A sheet lifter parks on four legs of 50.8 mm square tube, which are lifted out of the way for work. This piece guides one leg upright and holds it at either height by a 10 mm cross pin with a 70 mm grip. It is carried on the flat side of a holder 60.3 mm high, whose mid-height is level with the pin; the leg's centre lies 30.2 mm out from that side.

A pipe passes 31.7 mm above the pin's axis. In parking, the leg pushes up with about 300 N. Yearly need: 800.

The leg needs a square guide and two walls for the pin, and a short piece of square tube gives both. S235 tube of 60.325 x 4 mm leaves 0.76 mm a side round the leg, and half its width sets the leg's centre 30.2 mm from the holder.

The piece is sawn 60 mm long. A 10.5 mm hole runs through both walls, so the pin is in double shear: 300 N over two 10 mm sections is about 2 MPa. The 70 mm grip spans the tube with almost 10 mm to spare.

The hole lies 10 mm above mid-length. The top then ends 20 mm over the pin and stays almost 12 mm under the pipe; a centred hole would leave less than 2 mm. The lower end guides the leg 40 mm below the pin.

The part in FreeCAD (millimetres):

```python
"""Leg socket."""

import FreeCAD as App
import Part
from FreeCAD import Vector

SLIDER = (60.325, 4, 6)
LEG_SOCKET_L = 60
PIN_HOLE = 10.5
SOCKET_DROP = 10


def rounded_bar(across, radius, length):
    bar = Part.makeBox(across, across, length, Vector(-across / 2, -across / 2, -length / 2))
    corners = [e for e in bar.Edges if e.BoundBox.ZLength > length / 2]
    return bar.makeFillet(radius, corners)


def tube(size, length):
    across, wall, radius = size
    outer = rounded_bar(across, radius, length)
    inner = rounded_bar(across - 2 * wall, radius - wall, length)
    return outer.cut(inner)


socket = tube(SLIDER, LEG_SOCKET_L)
pin_hole = Part.makeCylinder(
    PIN_HOLE / 2, 2 * SLIDER[0], Vector(0, -SLIDER[0], SOCKET_DROP), Vector(0, 1, 0)
)
socket = socket.cut(pin_hole)

result = socket
Part.show(result)
```
